We need the right-hand plate that joins a robot's upper-arm core to its elbow. Take the shoulder axis as zero, x toward the elbow, y toward the front, and widths from the arm's centre plane.

The core's face is at 42 mm. It has dowels of 6 mm at (28, 30) and (199, 0), and M6 threads at (−4, 46), (−45, 28), (55, 40) and (112, −31). A 28.5 mm sleeve passes on the shoulder axis. The elbow axis is at x = 400; its bearing, 40 × 52 × 7, lies from 44 to 51 mm and goes in from outside.

A cover goes over the plate, with inner walls 47 mm round the elbow axis. Three M6 bolts hold it to the core at (203, ±28) and (262, 0), and M4 screws to the plate at (372, ±20), (75, ±46) and (135, ±46). A tie bar's M4 screw passes at (303, 0). Cranks sweep past at 54 mm.

The bearing takes up to 0.7 kN. Yearly need: 150.

Between the core at 42 mm and the cranks at 54 there is room for an 11 mm plate with 1 mm to spare. It is milled from 6061, with the bores of both axes cut in one set-up.

One dowel enters a round hole. The other enters a slot that points at the first, with 0.02 mm of play across and 0.5 mm each way along, so the pitch in the core needn't match.

The bearing's seat is 51.99 mm, open to the outside, and ends on a 2 mm thick shoulder with a 48 mm hole. The shoulder hole is 29 mm and only clears the sleeve.

The core's four screws are countersunk, since standing heads would meet the cranks at (−4, 46) and (−45, 28), and the cover at the other two. Round the elbow the edge has 46.7 mm radius, 0.3 mm inside the cover. Three pockets between the screws go down to a 3 mm floor to save weight. Close fits are masked for anodising.

The model, in FreeCAD:

```python
"""Right side plate: the left one is drawn first and mirrored, so the brief's widths of 42 to 53 lie at z = -42 to -53."""

import math

import FreeCAD as App
import Part
from FreeCAD import Vector

UPPER_ARM = 400
LINK_BEARING = (15, 28, 7)
JOINT_BEARING = (40, 52, 7)
ROLL_BEARING = (50, 65, 7)
REAR_BEARING = (40, 62, 12)
DOWEL_SLOT = (0.02, 0.5)
LEAD_IN = 0.5
CORE_HALF = 42
SIDE_OUT = 53
TEAL_TOP_R = 50
LIP_T = 3
SLEEVE_D = 28.5
SIDE_DOWELS = [(28, 30), (199, 0)]
SIDE_SCREWS = [(-4, 46), (-45, 28), (55, 40), (112, -31)]
TEAL_BOLTS = [(203, -28), (203, 28), (262, 0)]
TIE_AT = (303, 0)
TEAL_TOP_SCREWS, TEAL_EDGE_SCREWS = [(372, -20), (372, 20)], [(x, s * 46) for x in (75, 135) for s in (-1, 1)]
JOINT_BEARING_Z = 44
CLEARANCE = {3: 3.4, 4: 4.5, 5: 5.5, 6: 6.6, 8: 9}


def polar(centre, r, angle):
    return (centre[0] + r * math.cos(math.radians(angle)), centre[1] + r * math.sin(math.radians(angle)))


def heading(a, b):
    return math.degrees(math.atan2(b[1] - a[1], b[0] - a[0]))


def housing_bore(bearing):
    """The bore that a bearing is pressed into: N7, or K6 for a small or thin one."""
    return round(bearing[1] - (0.01 if bearing in (LINK_BEARING, JOINT_BEARING, ROLL_BEARING, REAR_BEARING) else 0.02), 2)


def contour(*discs):
    """The outline that wraps discs (x, y, r), taken anticlockwise. A negative r rounds an inside corner, 0 is a sharp one."""
    pairs = list(zip(discs, discs[1:] + discs[:1]))
    normals = [heading(a, b) - math.degrees(math.acos((a[2] - b[2]) / math.dist(a[:2], b[:2]))) for a, b in pairs]
    edges = []
    for k, (a, b) in enumerate(pairs):
        before, after = normals[k - 1], normals[k]
        sweep = (after - before) % 360 if a[2] > 0 else -((before - after) % 360)
        if a[2]:
            points = [Vector(*polar(a, a[2], t), 0) for t in (before, before + sweep / 2, after)]
            edges.append(Part.Arc(*points).toShape())
        edges.append(Part.LineSegment(Vector(*polar(a, a[2], after), 0), Vector(*polar(b, b[2], after), 0)).toShape())
    return Part.Face(Part.Wire(edges))


def slab(x0, x1, y0, y1, r):
    return contour((x0 + r, y0 + r, r), (x1 - r, y0 + r, r), (x1 - r, y1 - r, r), (x0 + r, y1 - r, r))


def slot(a, b, width):
    return contour((*a, width / 2), (*b, width / 2))


def pad(face, low, high):
    return face.translated(Vector(0, 0, low)).extrude(Vector(0, 0, high - low))


def holes(spots, d, depth):
    return [Part.makeCylinder(d / 2, depth, Vector(x, y, SIDE_OUT - depth)) for x, y in spots]


def countersunk(spots, m, depth):
    sink = (2.24 * m - CLEARANCE[m]) / 2
    heads = [Part.makeCone(CLEARANCE[m] / 2, 2.24 * m / 2, sink, Vector(x, y, SIDE_OUT - sink)) for x, y in spots]
    return holes(spots, CLEARANCE[m], depth) + heads


def bored(spots, d, depth, lead_in=LEAD_IN):
    """A seat for a bearing, pilot or pin, with its lead-in."""
    cones = [Part.makeCone(d / 2, d / 2 + lead_in, lead_in, Vector(x, y, SIDE_OUT - lead_in)) for x, y in spots]
    return holes(spots, d, depth) + cones


def hole_and_slot(spots, d, low, high):
    """For two dowels: a reamed hole locates the piece, and a slot that points at it clocks the piece, so that their distance needn't match."""
    (first, second), (play, along) = spots, DOWEL_SLOT
    ends = [polar(second, s * along, heading(first, second)) for s in (-1, 1)]
    return [Part.makeCylinder(d / 2, high - low, Vector(*first, low)), pad(slot(*ends, d + play), low, high)]


NOSE_OF_ARM = [(24, 72, -20), (-4, 47, 15)]  # the front edge rises into a bead before the shoulder


def make_left_side_plate():
    thick, top_r = SIDE_OUT - CORE_HALF, TEAL_TOP_R - LIP_T - 0.3
    plate = pad(contour((UPPER_ARM, 0, top_r), *NOSE_OF_ARM, (0, 0, 60), (46, -71.6, -20)), CORE_HALF, SIDE_OUT)
    cuts = bored([(0, 0)], SLEEVE_D + 0.5, thick)
    cuts += hole_and_slot(SIDE_DOWELS, 6, CORE_HALF, SIDE_OUT)
    cuts += bored([(UPPER_ARM, 0)], housing_bore(JOINT_BEARING), SIDE_OUT - JOINT_BEARING_Z)
    cuts += holes([(UPPER_ARM, 0)], 48, thick)
    cuts += countersunk(SIDE_SCREWS, 6, thick)
    cuts += holes(TEAL_BOLTS, CLEARANCE[6], thick)
    cuts += holes([TIE_AT], CLEARANCE[4], thick)
    cuts += holes(TEAL_TOP_SCREWS + TEAL_EDGE_SCREWS, 4, thick)
    for well in (contour((82, -3, 12), (178, -20, 12), (178, 24, 12), (82, 24, 12)), slab(214, 250, -36, 36, 10), slab(314, 360, -34, 34, 10)):
        cuts.append(pad(well, CORE_HALF + 3, SIDE_OUT))
    return plate.cut(cuts).removeSplitter()


part = make_left_side_plate()

result = part.mirror(Vector(0, 0, 0), Vector(0, 0, 1))
Part.show(result)
```
